- One of four uprights in the pedestal of an industrial robot.
- Heights are from the floor. The leg stands on a 12 mm foot plate, whose top is at 12 mm, and carries a 25 mm top plate, whose underside is at 247 mm.
- Leg centres are 420 and 440 mm from the robot's turning axis, in the two directions.
- 8 mm stiffening plates stand against the middle of its sides, at top and bottom.
- Worst load: 27 kN down, with 6.1 kN sideways along either diagonal as the robot starts to turn. The load reverses all day.
- Indoors, on floors that are hosed down.
- 6,000 a year.

The leg is short and carries load from every side, so I want a closed section that is equally stiff both ways. Square tube gives that, with flat sides for the stiffening plates. It only needs sawing, in S235, which welds without preheating.

The length is the space between the plates: 247 - 12 = 235 mm, with square ends for fillet welds all round.

I take 100 x 100 x 6 mm. The section has about 2160 mm², so 27 kN gives 12 MPa. Sideways, the leg is held at both ends and bends with 6.1 kN x 118 mm = 0.72 kN m. Across the diagonal that is about 15 MPa. Both are small, which suits welds under a load that reverses.

The corners have the tube's 12 mm outer radius. Paint after welding protects the outside.

CAD program (build123d, mm):

```python
"""Pedestal leg, upright along z. z = 0 is its lower end, 12 mm above the floor."""

from types import SimpleNamespace as Sizes
from build123d import *

PEDESTAL_H = 270
PEDESTAL = Sizes(top=(960, 1000, 25), opening=460, leg=(100, 6, 12), legs=(420, 440), foot=(320, 280, 12), feet=(400, 420), anchors=(130, 110), t=8, knee=130, gusset=(66, 200),
                 seat=(650, 830), skim=2, tooling=(340, 340))  # seat: the ring that is faced after welding
LEG_L = PEDESTAL_H + PEDESTAL.skim - PEDESTAL.top[2] - PEDESTAL.foot[2]

size, wall, r = PEDESTAL.leg
with BuildPart() as leg:
    with BuildSketch():
        RectangleRounded(size, size, r)
        RectangleRounded(size - 2 * wall, size - 2 * wall, r - wall, mode=Mode.SUBTRACT)
    extrude(amount=LEG_L)

result = leg.part
```
